Where a multicopter's leg meets its landing runner, a fitting must join the two tubes for good. The runner is 35 mm across and passes straight through. The leg is 25 mm across, stands square to the runner, and starts 21 mm from the runner's axis. The leg leans 21.5° from upright, and the ground lies 24 mm below the runner's axis. A hard landing sends 860 N straight up, which is 800 N along the leg and 315 N across it. It gets wet and muddy; 160 are needed a year.

A casting would need a pattern that 160 pieces a year hardly repay, so I mill this from 6061 and bond the tubes in.

The block is 41 mm thick and 62 mm long, which leaves 2.9 mm of wall at the thinnest beside the 35.25 mm bore. The leg's socket is 25.25 mm wide and 28 mm deep. Its glued area is about 2,200 mm², so 800 N makes only 0.36 MPa even if the tube's end carries nothing. A 4 mm cross hole through each tube takes a pin that backs up the glue.

The long edges are rounded to 12 mm. Tilted by 21.5°, a sharp-edged block would reach 26.6 mm below the runner's axis and strike the ground first. Rounded, it reaches 23 mm. Chamfers at the mouths lead the tubes in.

The part in FreeCAD (millimetres):

```python
"""Skid tee. The through tube runs along y, the branch leaves toward x."""

import math
import FreeCAD as App
import Part
from FreeCAD import Vector

BOND = 0.25  # play on the diameter of a bonded socket: room for the tube's tolerance, the anodising and a glue line
LEAD_IN = 0.5
SKID_D = 35
LEG_D = 25
LEG_LEAN = 21.5
BAR_D = 20
TEE_WALL, TEE_L, TEE_ROUND, TEE_FILLET, SOCKET_DEPTH = 3, 62, 12, 6, 28
TEES = {"skid": (SKID_D, LEG_D, 0, 21), "brace": (LEG_D, LEG_D, 0, 16), "bar": (LEG_D, BAR_D, LEG_LEAN, 21)}
SPRING_PIN, PIN_IN = 4, 14  # pin as fitted (4.5 when free), and its distance from a tube's end
Y = Vector(0, 1, 0)
Z = Vector(0, 0, 1)


def sin(degrees):
    return math.sin(math.radians(degrees))


def cos(degrees):
    return math.cos(math.radians(degrees))


def drilled(at, along, d, depth):
    return Part.makeCylinder(d / 2, depth, at, along)


def seat(at, along, d, depth, lead_ins=1):
    r = d / 2
    cones = [Part.makeCone(r + LEAD_IN, r, LEAD_IN, at, along)]
    if lead_ins == 2:  # at the mouth, or at both ends
        cones.append(Part.makeCone(r + LEAD_IN, r, LEAD_IN, at + along * depth, -along))
    return drilled(at, along, d, depth).multiFuse(cones)


def tee_holes(kind):
    run, _, lean, start = TEES[kind]
    t = run + 2 * TEE_WALL
    return [drilled(Vector(x, y, t / 2), -Z, SPRING_PIN, t) for x, y in ((0, 0), ((start + PIN_IN) * cos(lean), (start + PIN_IN) * sin(lean)))]


kind = "skid"

run, branch, lean, start = TEES[kind]
t, reach, way = run + 2 * TEE_WALL, start + SOCKET_DEPTH, Vector(cos(lean), sin(lean), 0)
branch_w = branch + 2 * TEE_WALL

tee = Part.makeBox(t, TEE_L, t, Vector(-t / 2, -TEE_L / 2, -t / 2))
arm = Part.makeBox(reach, branch_w, t, Vector(0, -branch_w / 2, -t / 2))
tee = tee.fuse(arm.rotated(Vector(0, 0, 0), Z, lean)).removeSplitter()

corners = [
    e for e in tee.Edges
    if abs(e.CenterOfMass.z) < 0.01 and abs(e.CenterOfMass.x - t / 2) < 0.01 and abs(e.CenterOfMass.y) < TEE_L / 2 - 0.01
]
tee = tee.makeFillet(TEE_FILLET, corners)

rims = [e for e in tee.Edges if abs(abs(e.CenterOfMass.z) - t / 2) < 0.01]
tee = tee.makeFillet(
    TEE_ROUND,
    [e for e in rims if abs(e.CenterOfMass.y) < TEE_L / 2 - 0.01 and e.CenterOfMass.dot(way) < reach - 0.01],
)

holes = [
    seat(Vector(0, TEE_L / 2, 0), -Y, run + BOND, TEE_L, 2),
    seat(way * reach, -way, branch + BOND, SOCKET_DEPTH),
    *tee_holes(kind),
]
for hole in holes:
    tee = tee.cut(hole)

result = tee.removeSplitter()
Part.show(result)
```
